- Rear cover of a positioning drive: it encloses motor and electronics and holds the cable connector.
- Datum: the drive's mounting face z = 0, shaft axis x = y = 0, in mm.
- Gear case: rear face at z 44.8, about 68.6 square, its corners notched round mounting bolts on a 59 square; opening to x ±31.8, and between the screw bosses to y ±14.9; M3 screws at (±29.5, ±19.3).
- Gasket between them: 1.5 thick, to be squeezed to 1.2, with 5.3 holes at the screws.
- Inside: motor plate to x ±31.4, back at z 43.8; motor, 26 diameter, at y 17.5, back to z 92; board 37 × 61, centred, at z 98.8 to 100.4, screw heads to z 103.4.
- Connector toward −x: axis at z 57.8, flange 23.5 across seated 34.7 from the shaft axis, M16 thread with one flat 1.2 deep, ring nut 20 × 3.
- Nothing may pass z 120.
- The cable's coupling nut twists the connector. Oil mist and paper dust, IP54.
- Make 4,000 yearly.

The board sets the section. A shell of 45.2 × 69 mm at the foot, with 2.2 mm walls and draft, still leaves nearly 1 mm round the board. It ends at z 107, with 1.4 mm inside over the screw heads.

PA6-GF30, injection moulded, gives shell, foot and connector boss in one piece. The tunnel for the ring nut, 20.8 mm wide, runs open to the foot, so the main core forms it and draws straight out. Without draft the tunnel's end wall would scuff on the core over its 22 mm, so it leans by 0.5°, which brings it 0.2 mm further in at the end away from the foot. The ring nut bears on this wall, so the connector's outer face leans the same way by 0.5°, still 34.7 mm out at the connector's axis; otherwise nut and flange would clamp nearly 0.2 mm out of parallel. The connector tips with them, while its hole stays in line with the slide: over the 4.6 mm between the two faces that takes 0.04 mm, and the hole has 0.1 mm of play a side. Only the connector's outer face and hole need a slide. That hole is D-shaped: its flat sets the coding key's direction and takes the coupling nut's twist.

The foot spreads to the case's notched outline and is 3.5 mm thick under the screws. Collars 5 mm across and 1.2 mm high stand round the screw holes and touch the case, so the screws cannot crush the gasket. Two lips hold the gasket during fitting and enter the case with about 0.3 mm of play a side in x and 0.6 mm in y.

The model, in CadQuery:

```python
"""Hood."""

import math
import cadquery as cq

FLANGE = 70
BOLT_SQUARE = 59
DRAFT = 1
CORE_DRAFT = 0.5
BLEND_R = 0.8
BODY = FLANGE
NOTCH = 25
MOUTH = 44.8
WALL_INSET = 3.2
SCREW_X, SCREW_Y, SCREW_BOSS_R = 29.5, 19.3, 4.7
HOOD_FOOT, HOOD_FLANGE_T, HOOD_NOTCH, HOOD_END = 46, 3.5, 23.2, 107
HOOD_W, HOOD_H, HOOD_R, HOOD_END_R, HOOD_DRAFT = 45.2, 69, 3, 2, 0.7
COVE_R, BOSS_BLEND_R = 2, 1.5
HOOD_WALL = 2.2
SPIGOT_PLAY, SPIGOT_T, SPIGOT_H = 0.2, 1.3, 1.9
STOP_D = 5  # collars round the case screws
PLUG_Z, PLUG_BOSS_D, PLUG_FACE = 57.8, 25.6, 34.7
PLUG_THREAD_D = 16
PLUG_FLAT = 1.2
PLUG_PLAY = 0.1
TUNNEL_D = 20.8
M3_CLEAR = 3.4
CROSS_R = 7


def four(x, y):
    return [(x, y), (-x, y), (-x, -y), (x, -y)]


CASE_SCREWS = four(SCREW_X, SCREW_Y)
SPIGOT_INSET = WALL_INSET + SPIGOT_PLAY
NUT_FACE = BODY / 2 - SPIGOT_INSET - SPIGOT_T - 0.2


def notched_corners(side, notch, edge_r):
    """A square, notched round the four mounting bolts, as corners (x, y, radius)."""
    corners = [(side, notch, edge_r), (notch, notch, BOLT_SQUARE / 2 - notch), (notch, side, edge_r)]
    for _ in range(3):
        corners += [(-y, x, r) for x, y, r in corners[-3:]]
    return corners


def cross_corners(inset, edge_r):
    """The cross that the screw bosses leave free in the case's mouth."""
    side, arm_x, arm_y = BODY / 2 - inset, NOTCH - inset, SCREW_Y - SCREW_BOSS_R + WALL_INSET - inset
    quarter = [(side, arm_y, edge_r), (arm_x, arm_y, CROSS_R), (arm_x, side, edge_r)]
    half = quarter + [(-x, y, r) for x, y, r in reversed(quarter)]
    return half + [(-x, -y, r) for x, y, r in half]


def rounded_polygon(corners):
    points = [(x, y) for x, y, _ in corners]
    outline = cq.Sketch().polygon(points + points[:1])
    for x, y, radius in corners:
        outline = outline.reset().vertices(cq.selectors.NearestToPointSelector((x, y, 0))).fillet(radius)
    return outline.reset()


def oblong(width, height, radius=0):
    outline = cq.Sketch().rect(width, height)
    if radius:
        outline = outline.vertices().fillet(radius).reset()
    return outline


def drafted(outline, start, end, angle=DRAFT):
    """A moulded prism that has this (symmetric) outline at height start and narrows toward end."""
    pull = cq.Plane(origin=(0, 0, start), xDir=(1, 0, 0), normal=(0, 0, end - start))
    return cq.Workplane(pull).placeSketch(outline).extrude(abs(end - start), taper=angle)


def leaning_arch(diameter, depth):
    """The plug's boss or the tunnel in it: round, with flanks that run down to the hood's foot.

    It reaches this depth at the plug's axis; its end leans inward, away from the foot, to free the core.
    """
    radius = diameter / 2
    foot = radius + (PLUG_Z - HOOD_FOOT) * math.tan(math.radians(DRAFT))
    prism = (
        cq.Workplane("YZ", origin=(-depth - 1, 0, 0))
        .moveTo(-radius, PLUG_Z)
        .lineTo(-foot, HOOD_FOOT)
        .lineTo(foot, HOOD_FOOT)
        .lineTo(radius, PLUG_Z)
        .threePointArc((0, PLUG_Z + radius), (-radius, PLUG_Z))
        .close()
        .extrude(depth + 1)
    )
    end = (
        cq.Workplane("YZ")
        .rect(2 * diameter, 2 * diameter)
        .extrude(-diameter)
        .rotate((0, 0, 0), (0, 1, 0), CORE_DRAFT)
        .translate((-depth, 0, PLUG_Z))
    )
    return prism.cut(end)


def plug_hole_outline():
    """A D-hole: its flat sets the plug's coding key and takes the torque of the cable's coupling nut."""
    return (
        cq.Sketch()
        .circle(PLUG_THREAD_D / 2 + PLUG_PLAY)
        .push([(0, PLUG_FLAT - PLUG_PLAY)])
        .rect(2 * PLUG_THREAD_D, PLUG_THREAD_D, mode="i")
        .reset()
    )


def hood_skin():
    foot = rounded_polygon(notched_corners(HOOD_H / 2, HOOD_NOTCH, HOOD_R))
    skin = (
        drafted(oblong(HOOD_W, HOOD_H, HOOD_R), HOOD_FOOT, HOOD_END, HOOD_DRAFT)
        .faces(">Z")
        .edges()
        .fillet(HOOD_END_R)
        .union(drafted(foot, HOOD_FOOT, HOOD_FOOT + HOOD_FLANGE_T, HOOD_DRAFT))
        .union(leaning_arch(PLUG_BOSS_D, PLUG_FACE))  # parallel to the tunnel's end wall, so that nut and flange clamp square
    )
    # Blends run where the boss and the foot meet the side walls.
    skin = skin.edges(
        cq.selectors.NearestToPointSelector((-HOOD_W / 2, 0, PLUG_Z + PLUG_BOSS_D / 2))
    ).fillet(BOSS_BLEND_R)
    x, z = HOOD_W / 2 - 0.1 + COVE_R, HOOD_FOOT + HOOD_FLANGE_T + COVE_R - 0.05
    size = COVE_R + 0.5
    cove = (
        cq.Workplane("XZ")
        .moveTo(x - size, z)
        .lineTo(x - COVE_R, z)
        .threePointArc((x - COVE_R * math.sqrt(0.5), z - COVE_R * math.sqrt(0.5)), (x, z - COVE_R))
        .lineTo(x, z - size)
        .lineTo(x - size, z - size)
        .close()
        .extrude(HOOD_NOTCH, both=True)
    )
    return skin.union(cove).union(cove.mirror("YZ"))


def hood_room():
    """The hood's inside, with the tunnel in which a pin spanner turns the plug's ring nut."""
    return (
        drafted(oblong(HOOD_W - 2 * HOOD_WALL, HOOD_H - 2 * HOOD_WALL, HOOD_END_R), HOOD_FOOT, HOOD_END - HOOD_WALL)
        .faces(">Z")
        .edges()
        .fillet(BLEND_R)
        .union(leaning_arch(TUNNEL_D, NUT_FACE))
    )


def hood_spigot():
    """Two lips that carry the gasket and enter the case."""
    cross = drafted(rounded_polygon(cross_corners(SPIGOT_INSET, BLEND_R)), HOOD_FOOT, HOOD_FOOT - SPIGOT_H, 3)
    return cross.cut(drafted(oblong(BODY - 2 * (SPIGOT_INSET + SPIGOT_T), BODY), HOOD_FOOT - SPIGOT_H, HOOD_FOOT))


hood = hood_skin().cut(hood_room()).union(hood_spigot())

# The screws clamp through collars, which set the gasket's squeeze; the gasket runs all round each.
collars = drafted(cq.Sketch().push(CASE_SCREWS).circle(STOP_D / 2).reset(), HOOD_FOOT, MOUTH)
screw_holes = cq.Workplane("XY").pushPoints(CASE_SCREWS).circle(M3_CLEAR / 2).extrude(HOOD_END)
hood = hood.union(collars).cut(screw_holes)

plug_hole = (
    cq.Workplane("YZ", origin=(-PLUG_FACE - 1, 0, PLUG_Z))  # clear of the leaning face
    .placeSketch(plug_hole_outline())
    .extrude(PLUG_FACE - NUT_FACE + 2)
)
hood = hood.cut(plug_hole)

result = hood
```
